An undriven truck of a 215 kg camera pedestal has two wheels that must turn independently on one fixed axle. The axle is held in an aluminium yoke, 56 mm wide, with a reamed 15 mm bore. Measured from the yoke's middle, each wheel's hub reaches from 45 to 77 mm and holds two 6001 ball bearings (12 × 28 × 8 mm), one flush with each face; the axle must locate them both ways. On an uneven floor two of the four trucks may carry everything, which puts 1,050 N on this one, and a floor joint can put all of that on one wheel. Nothing may reach further out than 100 mm. Needed: 160 a year, for indoor use.

C45 bar is turned from both ends and blacked. The middle is ground to 15.04 mm for a press fit in the yoke, so no key or screw is needed to stop it turning.

The thick part runs on to 45 mm each side. That gives each inner bearing a shoulder 1.5 mm high and keeps the full diameter where bending is greatest. With 1,050 N on one wheel, 61 mm out, the lever to the yoke's face is 33 mm: 34.7 N m, or 105 MPa. At the shoulder the journal is 12 mm and the lever 16 mm: 16.8 N m, or 99 MPa. Both leave room for the notch at the step.

Outside the wheel, at 77 mm, a groove 1.1 mm wide and 11.5 mm across takes a standard 12 mm circlip. The ends stop at 81 mm, which leaves 2.9 mm of steel behind the groove. The whole axle is 162 mm long.

The part in CadQuery (millimetres):

```python
"""Free axle."""

import cadquery as cq

WHEEL_W = 32
SHAFT_D = 12
FREE_WHEEL_Y = 45
FREE_AXLE_D = 15

r, groove = SHAFT_D / 2, FREE_WHEEL_Y + WHEEL_W

shaft = cq.Workplane("XY").cylinder(2 * (groove + 4), r).edges("%CIRCLE").chamfer(0.6)
collar = cq.Workplane("XY").cylinder(2 * FREE_WHEEL_Y, FREE_AXLE_D / 2 + 0.02).edges("%CIRCLE").chamfer(0.5)
ring = cq.Workplane("XY", origin=(0, 0, groove)).circle(r + 1).circle(5.75).extrude(1.1)
axle = shaft.union(collar).cut(ring).cut(ring.mirror("XY"))

result = axle
```
